A mobile robot watches the floor ahead with a safety scanner inside the nose of its base. This part holds the scanner at the right height. The datum is the top of the steel chassis plate, under the scanner's axis.

- The beam must leave through a slit in the shell, 5 mm high, centred 95 mm above the plate and 88 mm ahead of the axis. It sweeps 140 degrees, and the slit is 340 mm long across the direction of travel and curves back with the nose, so that its ends lie 59 mm ahead of the axis.
- The scanner weighs 220 g and is round, 68 mm across. Its beam leaves 44.5 mm above its foot. The foot has two M4 threads, 44 mm apart across the direction of travel.
- The plate has two M5 threads, 110 mm apart in the same direction and centred on the axis.
- The scanner is already on the stand when the stand goes onto the plate.
- Dry indoor use, with the jolts of driving. 50 a year.

The beam fixes the height: 95 − 44.5 = 50.5 mm from plate to scanner foot. A top-hat bracket gives that in one strip of 3 mm mild steel, laser-cut and bent four times, with no tooling for 50 a year.

The slit leaves 2.5 mm above and below the beam, so at 88 mm the scanner may tilt forward or back by only 2.5 / 88, or 1.6 degrees. The strip is therefore 50 mm wide, to give the scanner a broad seat along the direction of travel. Sideways the limit is tighter: the slit's ends lie 170 mm to each side, which allows 2.5 / 170, or 0.8 degrees. Legs that differ in height by 0.5 mm, over the 79 mm between them, move the beam there by 1.1 mm, so it still leaves through the slit.

Inside, the legs stand 76 mm apart, so the two M4 screws go in from below before the stand is fitted. The feet turn outward, and their 5.5 mm holes lie 55 mm from the axis. That is 21 mm outside the scanner's edge, so a driver reaches the M5 screws straight from above with the scanner in place. All bends have a 3 mm inside radius, equal to the sheet.

CAD program (CadQuery, mm):

```python
"""Front scanner stand. y points up from the plate's top, x across the direction of travel, and z forward from the strip's rear edge; the scanner's axis is at z = 25."""

import cadquery as cq

CLEAR = {2: 2.4, 2.5: 2.9, 3: 3.4, 4: 4.5, 5: 5.5, 6: 6.6, 8: 9}
SLIT_AT = 162
CHASSIS_FROM, CHASSIS = 62, 5
SCANNER_WINDOW = (30, 59)            # above its foot; the beam leaves in the middle
SCANNERS = {"front": (0, -222, SLIT_AT - sum(SCANNER_WINDOW) / 2)}

BRACKET = 3
CHASSIS_TO = CHASSIS_FROM + CHASSIS
HAT_FOOT, SCANNER_FEET = 22, [(-22, 0), (22, 0)]

span, height, width = 76, SCANNERS["front"][2] - CHASSIS_TO, 50

inner = span / 2
outer = inner + BRACKET
end = inner + BRACKET / 2 + HAT_FOOT
hat_feet = [(s * (span / 2 + HAT_FOOT - 5), 0) for s in (1, -1)]

# half of the strip, with square corners
hat = (
    cq.Workplane("XY")
    .polyline([
        (0, height), (outer, height), (outer, BRACKET), (end, BRACKET),
        (end, 0), (inner, 0), (inner, height - BRACKET), (0, height - BRACKET),
    ])
    .close()
    .extrude(width)
)

# bends: inside radius BRACKET, outside radius one thickness more
for x, y, radius in [
    (outer, BRACKET, BRACKET),
    (inner, 0, 2 * BRACKET),
    (inner, height - BRACKET, BRACKET),
    (outer, height, 2 * BRACKET),
]:
    hat = hat.edges(cq.selectors.NearestToPointSelector((x, y, width / 2))).fillet(radius)

hat = hat.mirror("YZ", union=True)

# screw holes in the feet and under the scanner
for y, points, d in [(BRACKET, hat_feet, CLEAR[5]), (height, SCANNER_FEET, CLEAR[4])]:
    holes = (
        cq.Workplane("XZ", origin=(0, y, width / 2))
        .pushPoints(points)
        .circle(d / 2)
        .extrude(BRACKET)
    )
    hat = hat.cut(holes)

result = hat
```
